Copper must not touch iron in the stator of a 220 V spindle motor. Please design the insulation that lines each of its 24 slots; that makes 36,000 pieces a year.

The core is 70 mm long. In section a slot has two round ends joined by straight flanks: radius 1.85 mm near the core's bore, and radius 2.2 mm with its centre 2.6 mm further out. That is about 23.6 mm² in all. A mouth 1.4 mm wide opens the slot to the bore, and a separate wedge shuts it from within.

The end turns begin 3 mm beyond each end of the core. The drive switches about 311 V DC. Wires rub along the insulation during winding, and varnish then bonds everything in place. The stator is water-cooled.

This piece must insulate and still leave the slot to the copper. It is a drawn PET section, cut to length, with the slot's own outline outside.

**Wall.** It is 0.35 mm thick. PET withstands more than 10 kV/mm, so the wall holds about 3.5 kV, some eleven times the drive's 311 V. It takes about 5.4 of the slot's 23.6 mm². A wall of 0.7 mm would take about 10.

**Opening.** A gap of 1.4 mm runs the whole length, in line with the slot's mouth, so the liner doesn't narrow it.

**Length.** At 76 mm it stands 3 mm out of the core at both ends. The end turns start there, so copper stays 3 mm from the iron's end face, and the wires don't bend over the sharp edge of the last sheet.

It has no fastening of its own. The round slot holds it sideways during winding, but lengthwise only friction does, and the wires drag on it. A slide of 3 mm would bring one end flush with the core and lay copper on the last sheet's edge. So the winding fixture must stop the liner at both ends, and the 3 mm is measured at each end before varnishing. The varnish holds it afterwards.

The model, in CadQuery:

```python
"""Slot liner."""

import cadquery as cq

CORE_L = 70
ROTOR_D = 38
SLOT_ENDS = ((21.9, 1.85), (24.5, 2.2))
SLOT_MOUTH = 1.4
LINER_T = 0.35
LINER_CUFF = 3


def slot_outline(inset=0):
    (near, r0), (far, r1) = SLOT_ENDS
    lean = (r1 - r0) / (far - near)
    sides = [(x - (r - inset) * lean, (r - inset) * (1 - lean**2) ** 0.5) for x, r in SLOT_ENDS]
    (x0, y0), (x1, y1) = sides
    return (
        cq.Workplane("XY")
        .moveTo(x0, -y0)
        .lineTo(x1, -y1)
        .threePointArc((far + r1 - inset, 0), (x1, y1))
        .lineTo(x0, y0)
        .threePointArc((near - r0 + inset, 0), (x0, -y0))
        .close()
    )


length = CORE_L + 2 * LINER_CUFF
slot, inside = slot_outline().extrude(length), slot_outline(LINER_T).extrude(length)
mouth = cq.Workplane("XY").center(ROTOR_D / 2, 0).rect(4, SLOT_MOUTH).extrude(length)

result = slot.cut(inside).cut(mouth)
```
